This bearing lets a board-support roller turn on a fixed steel axle, 16 mm in diameter, in a dusty woodworking shop where nobody will oil it. The roller is a steel tube, 32 mm outside, with a seat 28.5 mm in diameter and 16 mm deep in its end; from the tube's end face to the fixed side bar is 10 mm, of which 0.5 mm should stay free. One bush may carry a whole 50 kg board near its end of the roller, at a board speed of 6.6 m/min, and with one at each end of two rollers a machine, 2,400 a year are wanted.

Oil would collect wood dust, so the bush has to run dry. Acetal does that on a steel axle and costs no separate lubrication hole or seal.

It is 24.5 mm long in all. With 500 N on a 16 mm axle the pressure is 500 / (16 × 24.5) = 1.3 MPa. The rubbing speed is half the board's, 55 mm/s, and such a load lasts only while a heavy board passes.

The spigot is 28.6 mm in diameter and 15 mm long, a press fit with 0.1 mm of squeeze. That closes the bore by about as much. I therefore make the bore 16.25 mm, which leaves about 0.15 mm of running play after pressing.

The flange is as wide as the tube and 9.5 mm thick. It seats on the tube's end and rubs on the side bar in place of the steel edge. With walls of 6 mm and more, the bush is better turned from rod than moulded, where it would sink.

CAD program (FreeCAD, mm):

```python
"""Roller bush."""

import FreeCAD as App
import Part
from FreeCAD import Vector

TABLE_X = 266
ROLLER_D = 32
EXTENSION_X = 256
PLUG_D = 28.5
AXLE_D = 16

BUSH_FLANGE, BUSH_BORE = TABLE_X - EXTENSION_X - 0.5, AXLE_D + 0.25
PLUG_LENGTH = 15

plug = Part.makeCylinder((PLUG_D + 0.1) / 2, PLUG_LENGTH, Vector(0, 0, -PLUG_LENGTH))
circles = [e for e in plug.Edges if isinstance(e.Curve, Part.Circle)]
plug = plug.makeChamfer(0.5, [min(circles, key=lambda e: e.Curve.Center.z)])

flange = Part.makeCylinder(ROLLER_D / 2, BUSH_FLANGE)
flange = flange.makeChamfer(
    0.5, [e for e in flange.Edges if isinstance(e.Curve, Part.Circle)]
)

bore = Part.makeCylinder(
    BUSH_BORE / 2, PLUG_LENGTH + BUSH_FLANGE + 2, Vector(0, 0, -PLUG_LENGTH - 1)
)

result = plug.fuse(flange).cut(bore).removeSplitter()
Part.show(result)
```
